- Fixed axle of the front caster wheel on a robotic mower.
- Datum: the wheel's middle plane, in mm along the axle.
- The wheel runs on two 608 bearings, bore 8. Their inner rings lie from 9 to 16 on each side.
- Plastic fork: legs from about 18.5 to 21.9 on each side, with 8.1 mm holes.
- The axle must not turn in the fork, and has to keep the wheel central.
- Worst load: the mower set down hard on its front, 310 N at the wheel.
- Wet grass and soil; 20,000 a year. The wheel has to come off for repair.

At 310 N each leg takes 155 N. From a leg's middle to a bearing's middle is 7.7 mm, so an 8 mm pin sees 155 × 7.7 / 50 = 24 MPa. Plain C10C wire is strong enough, and heading it wastes no metal.

One blow forms the 13 mm head, which lies against the outside of one leg. Under it a short rolled knurl, 8.18 mm over its tips, bites into the 8.1 mm hole and stops the axle from turning.

Two grooves of 7 mm diameter begin 0.1 mm outside the bearings. E-clips in them hold both inner rings, so the wheel stays central, and they keep the axle in the fork. Pull the clips and it can be knocked out. Zinc plating protects it against the wet.

CAD program (OpenSCAD, mm):

```openscad
// Caster axle.

$fn = 96;

SIDES = [-1, 1];  // left and right
CASTER_W = 32;
FORK_Y = CASTER_W / 2 + 2;
AXLE_HALF = FORK_Y + 4;
CASTER_AXLE = [
    [0, -AXLE_HALF - 2.5],
    [6, -AXLE_HALF - 2.5],
    [6.5, -AXLE_HALF - 2],
    [6.5, -AXLE_HALF],
    [4.09, -AXLE_HALF],
    [4.09, 3.4 - AXLE_HALF],
    [4, 3.7 - AXLE_HALF],
    [4, AXLE_HALF + 0.4],
    [3.4, AXLE_HALF + 1],
    [0, AXLE_HALF + 1]
];
// E-clips in these two grooves locate the inner rings, and keep the axle in
AXLE_GROOVES = [
    for (side = SIDES)
        let (a = side * (CASTER_W / 2 + 0.1), b = side * (CASTER_W / 2 + 1.05))
            [7, min(a, b), max(a, b)]
];

// A round piece from its half section [radius, z].
module revolved(profile) {
    rotate_extrude()
        polygon(profile);
}

// Each groove is [diameter at its floor, low z, high z].
module grooved(profile, grooves) {
    difference() {
        revolved(profile);
        for (g = grooves)
            revolved([[g[0] / 2, g[1]], [g[0], g[1]], [g[0], g[2]], [g[0] / 2, g[2]]]);
    }
}

grooved(CASTER_AXLE, AXLE_GROOVES);
```
